Design the pinion that drives the output wheel of a small steering servo. It runs on a fixed-length 2 mm hardened pin, between a bush face, which is the datum, and another gear's end face 5.4 mm below it. The output wheel has 38 teeth, module 0.4, 20 degrees, shift -0.5, lies at 10.8 mm centres and spans 2.35 to 5.35 mm below the datum. The pinion is itself driven by a steel wheel, 1.9 mm thick with a plain 6.8 mm bore, which must sit on it from 0.1 to 2.0 mm below the datum and never slip. At stall it passes 0.5 N m, with 155 N on its teeth. It is greased, turns little more than one revolution between stops, and its play on the pin shows as lost motion at the steering. Production is 100,000 a year.

Centres of 10.8 mm at module 0.4 make 54 teeth in all, which leaves 16 for the pinion. A shift of +0.5 thickens their roots and balances the wheel's -0.5. With 155 N on a 3 mm face they need a hard surface, so the pinion is 16MnCr5, hobbed, case-hardened and ground.

It is 5.25 mm long, which leaves 0.15 mm of end play. Over the top 1.9 mm the same teeth are turned down to a stub of 6.83 mm. Its ground tips are 0.03 mm tight in the wheel's bore, and the full teeth below form a shoulder that sets the wheel's height. The grip should hold well over 0.5 N m, but needs a slip test.

The bore is 2.02 mm, so the pinion has only 0.02 mm of play on its pin. At the tooth roots 1.9 mm of steel remains round it.

The part in FreeCAD (millimetres):

```python
"""Third pinion, drawn upside down: z = 0 is the stub's end, which lies 0.1 below the bush face in the servo, and z runs down from there."""

import math
import FreeCAD as App
import Part
from FreeCAD import Vector

EDGE_BREAK = 0.1  # on gears and bushes


class Gear:
    def __init__(self, module, teeth, shift, thinned):  # thinned: taken off each tooth for backlash
        self.module = module
        self.teeth = teeth
        self.shift = shift
        self.thinned = thinned


PRESSURE_ANGLE = 20
PINION_1 = Gear(0.3, 11, 0.45, 0.01)
PINION_2 = Gear(0.3, 12, 0.5, 0.01)
PINION_3 = Gear(0.4, 16, 0.5, 0.01)
WHEEL_1_T = 0.8
WHEEL_2_T = 1
WHEEL_3_T = 1.9
OUTPUT_WHEEL_T = 3
WHEEL_GAP = 0.35  # between wheels that pass over each other
END_PLAY = 0.1  # over the gears on a pin, and as much again under them
PRESS = {PINION_1: 0.04, PINION_2: 0.03, PINION_3: 0.03}  # of a stub in its wheel, on the ground diameter
MIDDLE_PIN_D = 2  # both of gear 3's tooth forces bend it the same way, 225 N together
GEAR_PLAY = 0.02  # on the bought pins; the bores are too fine to hone, so they are reamed to size before hardening
BUSH_FLANGE_T = 0.35


def pitch_d(gear):
    return gear.module * gear.teeth


def tip_d(gear):
    return gear.module * (gear.teeth + 2 + 2 * gear.shift)


def root_d(gear):
    return gear.module * (gear.teeth - 2.5 + 2 * gear.shift)


def stub_d(gear):
    """A pinion's teeth are turned down to half their height where they enter its wheel."""
    return gear.module * (gear.teeth + 2 * gear.shift)


DECK_T = 1.2
GEAR_1_Z = DECK_T + BUSH_FLANGE_T + END_PLAY / 2
WHEEL_2_Z = GEAR_1_Z + WHEEL_1_T + WHEEL_GAP
OUTPUT_WHEEL_Z = WHEEL_2_Z + WHEEL_2_T + WHEEL_GAP
WHEEL_3_Z = OUTPUT_WHEEL_Z + OUTPUT_WHEEL_T + WHEEL_GAP
GEARS_TOP_Z = WHEEL_3_Z + WHEEL_3_T
PINION_3_L = GEARS_TOP_Z - OUTPUT_WHEEL_Z
STUB_3_L = WHEEL_3_T


def polar(radius, angle):
    return Vector(radius * math.cos(math.radians(angle)), radius * math.sin(math.radians(angle)), 0)


def half_tooth(gear, radius, thinned):
    """Half the angle that an involute tooth spans at that radius."""
    involute = lambda a: math.tan(a) - a
    alpha = math.radians(PRESSURE_ANGLE)
    base = pitch_d(gear) / 2 * math.cos(alpha)
    thick = gear.module * (math.pi / 2 + 2 * gear.shift * math.tan(alpha)) - thinned
    return math.degrees(thick / pitch_d(gear) + involute(alpha) - involute(math.acos(min(base / radius, 1))))


def toothed(gear, over=None, play=0):
    """A spur gear's outline with a tooth on +x and round roots; over: the diameter to which its teeth are turned down; play: left round teeth and roots."""
    tip, root = (over or tip_d(gear)) / 2, root_d(gear) / 2 + max(play, 0)
    foot, step = root + gear.module / 4, 360 / gear.teeth
    shares = (0, 0.15, 0.35, 0.7, 1) if gear.teeth < 40 else (0, 0.5, 1)  # a strongly curved flank takes two arcs
    flank = [(r, half_tooth(gear, r, gear.thinned - play)) for r in (foot + (tip - foot) * share for share in shares)]
    rising, falling = [polar(r, -half) for r, half in flank], [polar(r, half) for r, half in flank[::-1]]
    corners = [*rising, Vector(tip, 0, 0), *falling, polar(root, step / 2), polar(foot, step - flank[0][1])]
    tooth = [Part.Arc(*corners[k:k + 3]).toShape() for k in range(0, len(corners) - 1, 2)]
    return Part.Face(Part.Wire([edge.rotated(Vector(0, 0, 0), Vector(0, 0, 1), k * step) for k in range(gear.teeth) for edge in tooth]))


def turned(points):
    """The half section of a turned piece, from (diameter, z) corners."""
    corners = [Vector(d / 2, 0, z) for d, z in points]
    return Part.Face(Part.makePolygon(corners + corners[:1]))


def pinion_profile(gear, length, stub):
    """The turned outside of a pinion from its lower face up; its stub enters the wheel."""
    tip, c = tip_d(gear), EDGE_BREAK
    if not stub:
        return [(tip - 2 * c, 0), (tip, c), (tip, length - c), (tip - 2 * c, length)]
    d = stub_d(gear) + PRESS[gear]
    return [(d - 2 * c, 0), (d, c), (d, stub), (tip, stub), (tip, length - c), (tip - 2 * c, length)]


gear = PINION_3
length = PINION_3_L
stub = STUB_3_L
bore = MIDDLE_PIN_D + GEAR_PLAY

section = turned([(bore, 0), *pinion_profile(gear, length, stub), (bore, length)])
blank = section.revolve(Vector(0, 0, 0), Vector(0, 0, 1), 360)
blank.rotate(Vector(0, 0, 0), Vector(0, 0, 1), 180 / gear.teeth)  # its seam falls in a tooth gap

teeth = toothed(gear, tip_d(gear) + gear.thinned).extrude(Vector(0, 0, length))

result = blank.common(teeth)
Part.show(result)
```
